On each side of a spray nozzle a thin steel disc rolls on the grass and masks the paint. This bush is the disc's bearing; 200 a year.

- Disc: 146 mm across, 1.9 mm thick, bore 12.2 mm, turning at about 255 rpm with some 5 N on it.
- An M6 countersunk screw (ISO 10642) comes from the nozzle's side and holds the bush against a 1.6 mm washer, 18 mm across, on the arm. It is fully tightened, and the disc must still turn.
- On the narrowest line the disc's face is 25 mm from the nozzle's middle, and the nozzle's cap takes up 20 mm. Bush and screw head must pass between when the discs lift.
- Constant paint spray and wet grit, no greasing.

Only 5 mm is free beside the disc, so everything on that side must be flat. The flange is 2.5 mm thick and the screw's head is sunk in it. With the play, it stands 2.65 mm off the disc and passes the cap with 2.35 mm to spare.

The 90 degree countersink is 3.6 mm deep, more than the flange, so it runs on into the neck. There 1.8 mm of wall is left round it, enough for a clamped ring.

The neck is 2.2 mm long for a disc of 1.9 mm. The screw therefore clamps bush and washer solidly together, and the disc keeps 0.15 mm on each side. Its diameter of 11.96 mm leaves 0.24 mm in the disc's bore for paint and grit to work out. The 22 mm flange keeps the disc upright.

I turn it from phosphor bronze, which runs on stainless without seizing and doesn't mind water.

The part in CadQuery (millimetres):

```python
"""Disc bush."""

import cadquery as cq

THIN = 1.9
DISC_BORE = 12.2
DISC_BUSH_D, DISC_BUSH_T, DISC_PLAY, DISC_AXLE_HOLE = 22, 2.5, 0.15, 6.2


def spun(*corners):
    """A body of revolution about Z from corners (radius, z)."""
    return cq.Workplane("XZ").polyline(corners).close().revolve(360, (0, 0, 0), (0, 1, 0))


SUNK_HEAD = 2.24  # ISO 10642, in diameters

r, bore, sink, length = DISC_BORE / 2 - 0.12, DISC_AXLE_HOLE / 2, 3 * SUNK_HEAD, DISC_BUSH_T + THIN + 2 * DISC_PLAY
bush = spun((sink, 0), (DISC_BUSH_D / 2, 0), (DISC_BUSH_D / 2, DISC_BUSH_T), (r, DISC_BUSH_T), (r, length), (bore, length), (bore, sink - bore))

result = bush
```
